A petrol tank for a survey drone, which sits in a bay in the fuselage and is drawn out backward for inspection.

Contents: 11 litres, with about half a litre of air above.

Way in and out: the narrowest frame opening is 198 mm wide and 185 high above the floor, with 25 mm corners. The bay is 363 mm long.

Holding: it stands on a flat floor under two 25 mm straps, 120 mm apart, which must not wander. They lie 63 mm ahead of and 57 mm behind the tank's middle.

Fittings, both in the top: an expanding stopper for a 30 mm hole, on the centreline 102 mm behind the middle; a vent valve in a rubber sleeve for a 22 mm hole, 103 mm ahead of the middle and 45 mm to the left.

Loads: the fuel's weight at 4.1 g on landing, and up to 0.09 bar if a filling pump is left running. Vibration, −10 to +40 °C. 100 a year.

Petrol, vibration and a seamless hollow shape point to polyethylene. Blow moulding would suit thousands; for 100 a year I rotomould the tank in HDPE, whose tool is simple and which leaves no welded seam to leak.

It is moulded at 192 × 349 × 179 mm with a 2.2 mm wall. That leaves 3 mm at each side in the narrowest frame while the tank is new, and 1 mm once petrol has swollen it (see below). All edges have a 25 mm radius: it matches the frames' corners, and powder melts evenly round it, where it can bridge a sharp edge and leave voids. Inside there are about 10.8 litres at first, and 11.5 once it has swollen.

Two grooves run right round, 3 mm deep and 29 wide at the bottom, with sloping flanks. They keep the straps in place, stiffen the flat walls and let the part leave its mould. Swelling carries each groove about 1 mm outward, within the 2 mm left beside the strap.

On landing the fuel adds only 740 × 9.81 × 0.18 × 4.1 = 5.4 kPa at the bottom. The pump's 9 kPa is the harder case for the flat sides, and a pressure test should settle it. The two holes are cut after moulding.

Petrol soaks into polyethylene and swells it by about 2%. A tank moulded at 196 × 356 × 183 mm would hold the 11 litres from the first day, but it would grow to 200 × 363 × 187 mm and jam, as the opening is 198 wide and 185 high and the bay 363 long. Moulded at 192 × 349 × 179 mm, it grows to 196 × 356 × 183 mm and still slides out. Until it has soaked, it takes only about 10.3 litres, with the same air above, and the first flights must be planned for that. In the wider frames, of 202 mm, the gap at each side shrinks from 5 mm to 3, so I ask the fuselage's designer for foam pads 6 mm thick there instead of 4. Before the mould is cut, a moulded sample of the same HDPE should be soaked in petrol to confirm the 2%. Each tank must cool on a fixture that holds its width to ±1 mm.

The model, in FreeCAD:

```python
"""Tank."""

import FreeCAD as App
import Part
from FreeCAD import Vector

TANK, TANK_R, TANK_WALL, TANK_Y = (192, 349, 179), 25, 2.2, -203  # as moulded; petrol swells it by 2%, and then it holds 11 litres, and 0.5 of air over them
VALVE_AT = (-45, -100)
VALVE_D = 22
TANK_STRAP_YS, STRAP_W, TANK_GROOVE, BUNG_Y, BUNG_D = (-140, -260), 25, 3, -305, 30


def centred_box(x, y, z, at=Vector(0, 0, 0)):
    return Part.makeBox(x, y, z, at - Vector(x / 2, y / 2, z / 2))


def rounded_rectangle(width, height, r, y):
    """A wire across the tank, at y."""
    w, h = width / 2, height / 2
    a, b = w - r, h - r
    up = Vector(0, 0, 1)
    wire = Part.Wire([
        Part.makeLine(Vector(-a, -h, 0), Vector(a, -h, 0)),
        Part.makeCircle(r, Vector(a, -b, 0), up, 270, 360),
        Part.makeLine(Vector(w, -b, 0), Vector(w, b, 0)),
        Part.makeCircle(r, Vector(a, b, 0), up, 0, 90),
        Part.makeLine(Vector(a, h, 0), Vector(-a, h, 0)),
        Part.makeCircle(r, Vector(-a, b, 0), up, 90, 180),
        Part.makeLine(Vector(-w, b, 0), Vector(-w, -b, 0)),
        Part.makeCircle(r, Vector(-a, -b, 0), up, 180, 270),
    ])
    wire.Placement = App.Placement(Vector(0, y, 0), App.Rotation(Vector(1, 0, 0), 90))
    return wire


def tank_body(inset):
    """The tank, with a groove all round for each strap."""
    half, ramp = TANK[1] / 2 - inset, 9
    body = centred_box(TANK[0] - 2 * inset, 2 * half, TANK[2] - 2 * inset)
    body = body.makeFillet(TANK_R - inset, body.Edges)
    for y in TANK_STRAP_YS:
        groove = centred_box(TANK[0] + 20, STRAP_W + 4 + 2 * ramp, TANK[2] + 20, Vector(0, y - TANK_Y, 0))
        sections = []
        for off, sink in ((-STRAP_W / 2 - 2 - ramp, 0), (-STRAP_W / 2 - 2, TANK_GROOVE), (STRAP_W / 2 + 2, TANK_GROOVE), (STRAP_W / 2 + 2 + ramp, 0)):
            sections.append(rounded_rectangle(TANK[0] - 2 * (inset + sink), TANK[2] - 2 * (inset + sink), TANK_R - inset - sink, y - TANK_Y - off))
        groove = groove.cut(Part.makeLoft(sections, True, True))
        body = body.cut(groove)
    return body


tank = tank_body(0).cut(tank_body(TANK_WALL))
tank = tank.cut(Part.makeCylinder(BUNG_D / 2, 20, Vector(0, BUNG_Y - TANK_Y, TANK[2] / 2 - 10)))
tank = tank.cut(Part.makeCylinder(VALVE_D / 2, 20, Vector(VALVE_AT[0], VALVE_AT[1] - TANK_Y, TANK[2] / 2 - 10)))

result = tank.removeSplitter()
Part.show(result)
```
